For small objects, a robot's suction tool takes a bellows cup on a stem of its own. The stem screws into an aluminium G1/8 port 7 mm deep. An O-ring lies at the port's sealing face, in a seat with a 12.5 mm mouth, at the bottom of a recess 19 mm wide and 2 deep. The silicone cup has a neck 11 mm across and a 5.8 mm bore, 3 mm long, that opens into a pocket 7.8 mm wide and 2.6 deep. Vacuum is 55 kPa. Users swap stems often, by hand or with a spanner, and a collision may push the stem sideways with 100 N, 11 mm above the sealing face. One comes with each of the 1,500 tools built a year.

Frequent swapping in an aluminium thread calls for a metal that runs well against it and cuts cleanly at small diameters. The stem is turned from C360 brass and nickel plated.

A flange 14.4 mm across covers the O-ring's 12.5 mm mouth. Above it, a 12 mm hexagon is milled from 1 to 4.4 mm, so 2.4 mm stands clear of the recess for a spanner. A collar 13.4 mm across supports the cup's back and gives fingers a grip.

The cup pushes over a 7.6 mm barb on a 6 mm neck; its 5.8 mm bore grips the neck and the barb sits in the pocket. A 3.5 mm bore carries the air.

The collision bends the spigot most at its thread relief, 8.3 mm across: 100 N x 12.5 mm / 54 mm³ = 23 MPa, which brass bears easily.

The part in build123d (millimetres):

```python
"""Spare stem."""

from build123d import *

PORT_D = 9.728
SPIGOT_LONG, SPIGOT_RELIEF, SPIGOT_RELIEF_D = 5.5, 1.5, 8.3  # G1/8 male, short as on air fittings: its four turns bear 9 kN, a spanner at 8 N m draws 4
STEM_FLANGE_D, STEM_FLANGE_H = 14.4, 1  # it shuts the O-ring's seat
STEM_HEX, STEM_HEX_H, STEM_NECK_D = 12, 4.4, 9.5
STEM_COLLAR_D, STEM_COLLAR_AT, STEM_COLLAR_H = 13.4, 8.3, 3
STEM_BARB_D, STEM_BARB_NECK_D, STEM_BARB_H, STEM_BORE = 7.6, 6, 5, 3.5


def level(z):
    return Plane.XY.offset(z)


def spigot():
    """Outline of a G1/8 male thread (ISO 228) that ends at a shoulder on z = 0."""
    r, root = PORT_D / 2, SPIGOT_RELIEF_D / 2
    return [(root, -SPIGOT_LONG), (r, -SPIGOT_LONG + r - root), (r, -SPIGOT_RELIEF), (root, -SPIGOT_RELIEF), (root, 0)]


def stem_outline():
    flange, collar, r = STEM_FLANGE_D / 2, STEM_COLLAR_AT + STEM_COLLAR_H, STEM_COLLAR_D / 2
    top = collar + STEM_BARB_H
    return spigot() + [(flange - 0.2, 0), (flange, 0.2), (flange, STEM_HEX_H), (STEM_NECK_D / 2, STEM_HEX_H),
                       (STEM_NECK_D / 2, STEM_COLLAR_AT), (r - 0.3, STEM_COLLAR_AT), (r, STEM_COLLAR_AT + 0.3), (r, collar - 0.3), (r - 0.3, collar),
                       (STEM_BARB_NECK_D / 2, collar), (STEM_BARB_NECK_D / 2, top - 2), (STEM_BARB_D / 2, top - 2), (STEM_BARB_D / 2, top - 1.2), (STEM_BARB_NECK_D / 2 - 0.3, top)]


outline = stem_outline()
with BuildPart() as stem:
    with BuildSketch(Plane.XZ):
        Polygon((STEM_BORE / 2, -SPIGOT_LONG), *outline, (STEM_BORE / 2, outline[-1][1]), align=None)
    revolve(axis=Axis.Z)
    with BuildSketch(level(STEM_FLANGE_H)):
        Circle(STEM_HEX)
        RegularPolygon(STEM_HEX / 2, 6, major_radius=False, mode=Mode.SUBTRACT)
    extrude(amount=STEM_HEX_H - STEM_FLANGE_H, mode=Mode.SUBTRACT)

result = stem.part
```
